A robot arm's cables leave its fixed base through the roof and continue in a flexible conduit, 28 mm outside. Design the rigid upright that leads them from the roof to the start of that conduit.

Heights count from the roof's top face. The roof has a round seat of 32 mm bore, 13 mm deep, and below it a 27 mm hole for the cables. The conduit enters your piece at height 306. It tugs sideways there with about 20 N each time the arm swings. The arm's first link passes close by, so stay within 45 mm diameter. The second link's round nose, 108 mm across, sweeps past at your height too: with the elbow folded to its 150° limit it can come to 56 mm from your axis, centre to centre, and at 145° to 80 mm. It must not work loose or chafe the cables. Indoor use; 24 a year.

I turn this as a plain tube from aluminium 6061-T6, which is light and can be black anodised. The bore is 29 mm all the way, 1 mm over the conduit, so nothing inside catches a cable. A sharp top edge would chafe the conduit at each tug, so the bore's is rounded to a 1 mm radius. The smooth bore doesn't grip the conduit either, and the arm could draw it out, so I have it pushed 30 mm in and bonded there with elastic adhesive. Even 20 N straight out is less than 0.01 MPa on the bond's 2600 mm².

Above the roof the outside is 35 mm, a 3 mm wall, well inside the 45 mm allowed. That clears the first link but not the second: its nose and the tube need 54 + 17.5 = 71.5 mm between centres and have 56 mm with the elbow fully folded, so they collide by about 16 mm. A thinner tube can't cure that, as the 28 mm conduit alone would need 68 mm. So I ask the arm's designer to limit the elbow to 145° in its controller before it runs, which leaves 8 mm. The lower 12.5 mm steps down to 32.07 mm, a press fit in the 32 mm seat, and the step rests on the roof and sets the height. A foot as long as the seat is deep, 13 mm, might touch bottom first; this one stops 0.5 mm short. A 1 mm-high lead-in at the foot starts it straight. There are no screws to shake loose.

The weakest section is the thin seat. A 20 N tug at 306 mm makes 6.1 N m, and on a 32/29 ring that is about 6 MPa. The length above the roof is 306 mm, which ends exactly where the conduit enters.

CAD program (CadQuery, mm):

```python
"""Conduit tube. The conduit is bonded 30 deep in its top."""

import cadquery as cq

TIGHT = 0.07
ARM_BASE_TOP = 150
CONDUIT_D = 32
CONDUIT_SEAT = 13
CONDUIT_TOP = 456


def spun(points):
    """A body of revolution about Z through (diameter, z)."""
    half = cq.Workplane("XZ").polyline([(d / 2, z) for d, z in points]).close()
    return half.revolve(360, (0, 0, 0), (0, 1, 0))


length, seat = CONDUIT_TOP - ARM_BASE_TOP, CONDUIT_D + TIGHT
foot = CONDUIT_SEAT - 0.5  # stops short of the seat's bottom, so that the step rests on the roof
p = spun([(29, -foot), (seat - 1, -foot), (seat, 1 - foot), (seat, 0), (35, 0), (35, length), (29, length)])
p = p.faces(">Z").edges(cq.selectors.RadiusNthSelector(0)).fillet(1)  # the bore's top edge, where the conduit tugs

result = p
```
